- Ends the travel of a carriage on a belt-driven rail. It is set anywhere along the rail's side and carries a rubber pad, 10 mm across and 3 thick, that the carriage hits.
- Measure out from the rail's side face and up from its underside.
- A T-slot for M5 nuts runs along the side at 13 up. From 24.3 up the face steps back, and a guide rod, centred at 29.5 up, reaches 0.5 out.
- The carriage's end face begins 1.5 out and 24 up, and reaches 22 out and 55 up.
- Worst hit: 9 kg at 200 mm/s, with the drive still pushing 118 N.
- Room: 18 out, 50 up.
- Workshop dust; 800 a year.

The hit brings 0.18 J. If the pad gives 1.5 mm, the mean force is about 240 N and the peak perhaps 480 N. The screws must hold that by friction along the slot, so there are two M5 side by side, 11 mm apart, in a foot 22 wide and 5 thick.

The foot has to be wider than the post, yet the carriage must reach the pad. So everything beside the post ends at 22 up, and the carriage passes over it with 2 mm to spare.

The post is 6 mm thick along the travel and 12 wide. With the pad's centre 8.5 mm above its root, the stress is 480 x 8.5 / 72 = 57 MPa, a fifth of what 6061-T6 bears. Root corners have a 3.2 mm radius from the cutter. Behind the post a 1 mm relief clears the guide rod by 0.5.

It is milled from bar in two set-ups and anodised.

CAD program (FreeCAD, mm):

```python
"""End stop."""

import FreeCAD as App
import Part
from FreeCAD import Vector

RAIL_H = 38
RAIL_SLOT = 13
STOP_W = 22
STOP_POST = 6
STOP_OUT = 13
STOP_T = 5
STOP_RELIEF = 1
STOP_SCREWS = 11
Y = Vector(0, 1, 0)
BOTH = (-1, 1)


def patch(xs, zs, radius):
    """A block through the whole depth of the stop, rounded along y."""
    block = Part.makeBox(abs(xs[1] - xs[0]), STOP_OUT, abs(zs[1] - zs[0]), Vector(min(xs), 0, min(zs)))
    edges = [e for e in block.Edges if e.BoundBox.YLength > STOP_OUT / 2]
    return block.makeFillet(radius, edges)


def drill(shape, points, axis, d, depth):
    """Holes from points on a face that looks along axis."""
    return shape.cut([Part.makeCylinder(d / 2, depth, p, axis * -1) for p in points])


side = [(0, 4), (STOP_T, 4), (STOP_T, 19), (STOP_OUT, 19), (STOP_OUT, 36), (STOP_RELIEF, 36), (STOP_RELIEF, 23), (0, 23)]
# y outward from the profile's side; the relief clears the guide rod
profile = Part.makePolygon([Vector(-STOP_W / 2, y, z) for y, z in side + side[:1]])
stop = Part.Face(profile).extrude(Vector(STOP_W, 0, 0))
# the carriage passes over the foot, up to a narrow post
stop = stop.cut([patch((s * STOP_POST / 2, s * STOP_W), (22, RAIL_H + 4), 3.2) for s in BOTH])
stop = drill(stop, [Vector(s * STOP_SCREWS / 2, STOP_T, RAIL_SLOT) for s in BOTH], Y, 5.3, STOP_T)

result = stop
Part.show(result)
```
